A robot's two-jaw hand picks up shopping bags by their folded tops or handles. The jaws are bare metal; design the facing that makes them grip.

Each jaw has a flat face 16 mm wide. Measured from the jaw's upper pin, a slot splits the face up to 6 mm, and above it the face is whole up to the tip at 28. At the end of their stroke the bare faces are still 3.7 mm apart, yet the hand must hold a thin handle firmly. Each jaw presses with 51 N, and a bag weighs up to 42 N. Expect rain, and grease from food. 800 a year.

Friction has to carry the bag: 42 / (2 x 51) = 0.41 at least, which dry rubber gives and metal doesn't. NBR also stands the grease. A wet or greasy bag remains something to test.

Thickness follows from the stroke. The bare jaws stop 3.7 mm apart, so two pads of less than 1.85 mm would never touch. At 3 mm each they meet 2.3 mm before the end, and the drive's force, not its end stop, squeezes a thin handle.

The pad covers the jaw's full 16 mm of width and 20 mm of height. It starts 2 mm above the slot, so all of it has metal behind. On these 320 mm² the 51 N is 0.16 MPa, gentle on a paper bag.

A flat piece with 1 mm corners is die cut from 3 mm sheet and bonded on; it needs no mould.

The part in build123d (millimetres):

```python
"""Jaw pad."""

from functools import cache
from build123d import *

ADD = Mode.ADD
WAY = {"x": (1, 0, 0), "y": (0, 1, 0), "z": (0, 0, 1)}


def across(axis, at):
    """The sketch plane square to an axis: (y, z) across x, (x, z) across y, (x, y) across z."""
    return {"x": Plane.YZ.offset(at), "y": Plane.XZ.offset(-at), "z": Plane.XY.offset(at)}[axis]


def rectangle(u0, u1, v0, v1, r=0):
    with BuildSketch() as sketch:
        with Locations(((u0 + u1) / 2, (v0 + v1) / 2)):
            w, h = abs(u1 - u0), abs(v1 - v0)
            if 2 * r >= min(w, h):
                SlotOverall(max(w, h), min(w, h), rotation=90 * (h > w))
            elif r:
                RectangleRounded(w, h, r)
            else:
                Rectangle(w, h)
    return sketch.sketch


def pad(axis, sketch, start, end, mode=ADD):
    """Extrudes a sketch along an axis."""
    return extrude(across(axis, min(start, end)) * sketch, amount=abs(end - start), dir=WAY[axis], mode=mode)


JAW_W, JAW_TIP, JAW_FACE, PAD_T = 16, 28, -3, 3
JAW_SLOT_TOP = 6


@cache
def make_jaw_pad():
    with BuildPart() as rubber:
        pad("x", rectangle(-JAW_W / 2, JAW_W / 2, JAW_SLOT_TOP + 2, JAW_TIP, 1), JAW_FACE - PAD_T, JAW_FACE)
    return rubber.part


result = make_jaw_pad()
```
